- Job: last segment of a test hand's thumb. It fills a cap by which tendons bend it.
- Datum: the joint pin, which runs along y; z to the tip, x out of the back.
- Segment below: a tongue 6 mm wide and 8 mm in radius on a 3 mm pin, 16 mm long, which must be fixed in this piece. The tongue has a tooth from x -4.8 to -1.2 that reaches 11 mm above the pin.
- The joint must stop against this tooth when straight and when bent 27°.
- Cap: bore 17.4 mm with flats 14.4 mm apart in x. It starts at z 2.6, its floor is at z 28 and has a 3 mm chamfer.
- Pull of a stalled tendon: 40 N at 17 mm from the pin on the palm side, or 55 N at 10 mm on the back.
- Used indoors; 20 needed a year.

I fit the segment to the cap first: 17 mm diameter with flats 14 mm apart, which leaves 0.2 mm a side and keeps the cap from turning. The end at z 28 has a 6 mm radius to clear the chamfer in the cap's floor.

Below, a fork with a 6.4 mm slot takes the tongue. The pin is glued into its cheeks in a 3.05 mm hole. When a stalled tendon holds the joint against its stop, the tooth takes about 40 × 17 / 9.5 = 72 N and the pin 82 N. That presses the cheeks with 82 / (3 × 9.6), about 3 MPa, so PLA is ample and the piece can be filament-printed on its tip. The 6 mm radius leaves it a foot only 5 mm across, so it needs a brim, and support under the radius.

The pocket above the pin has two flanks, one for each end of the travel. The tooth meets one with the joint straight and the other at 27°, so the joint needs no separate stops.

The model, in CadQuery:

```python
"""Thumb tip."""

import math
import cadquery as cq

GAP = 0.2  # between printed faces that slide
PIN_HOLE = 3.05
TONGUE_W = 6
JOINT_PLAY = 0.4
JOINT_NOTCH = 35
THUMB_TIP = 28
TOOTH_H = 3
TOOTH_FLANKS = (-0.6, -0.15)
THUMB_IP_R = 8
CAP_BORE = 17
THUMB_BENDS = (33, 27)
CAP_FLAT = 7


def block(x0, x1, y0, y1, z0, z1):
    return (
        cq.Workplane("XY")
        .box(abs(x1 - x0), abs(y1 - y0), abs(z1 - z0))
        .translate(((x0 + x1) / 2, (y0 + y1) / 2, (z0 + z1) / 2))
    )


def joint_end(body, r):
    """Ends a digit's segment round its pin as a fork, with room to bend."""
    shoulder = 25 * math.tan(math.radians(JOINT_NOTCH))
    waste = (
        cq.Workplane("XZ")
        .polyline([(0, 0), (-25, shoulder), (-25, -25), (25, -25), (25, shoulder)])
        .close()
        .extrude(20, both=True)
        .cut(cq.Workplane("XZ").circle(r).extrude(21, both=True))
    )
    room = cq.Workplane("XZ").circle(r + JOINT_PLAY).extrude(TONGUE_W / 2 + GAP, both=True)
    pin = cq.Workplane("XZ").circle(PIN_HOLE / 2).extrude(20, both=True)
    return body.cut(waste).cut(room).cut(pin)


def stop_pocket(r, bend):  # in the fork: its ends meet the tooth with the joint straight and fully bent
    straight, bent = (r * flank for flank in TOOTH_FLANKS)
    c, s = math.cos(math.radians(bend)), math.sin(math.radians(bend))
    corners = [(straight, 2 * r), (straight, 0)]
    corners += [(bent * c + z * s, z * c - bent * s) for z in (0, 2 * r)]
    reach = math.hypot(straight, r + TOOTH_H) + GAP
    return (
        cq.Workplane("XZ")
        .polyline(corners)
        .close()
        .extrude(TONGUE_W / 2 + GAP, both=True)
        .intersect(cq.Workplane("XZ").circle(reach).extrude(TONGUE_W, both=True))
    )


half = (
    cq.Sketch()
    .polygon([(0, -9), (-CAP_BORE / 2, -9), (-CAP_BORE / 2, THUMB_TIP), (0, THUMB_TIP), (0, -9)])
    .vertices("<X")
    .fillet(6)
)
p = cq.Workplane("YZ").placeSketch(half).revolve(360, (0, 0), (0, 1))
for s in (1, -1):
    p = p.cut(block(s * CAP_FLAT, s * 15, -15, 15, -10, THUMB_TIP))
p = joint_end(p, THUMB_IP_R)
p = p.cut(block(-CAP_FLAT, CAP_FLAT, -TONGUE_W / 2 - GAP, TONGUE_W / 2 + GAP, 0, 6))
p = p.cut(stop_pocket(THUMB_IP_R, THUMB_BENDS[1]))

result = p
```
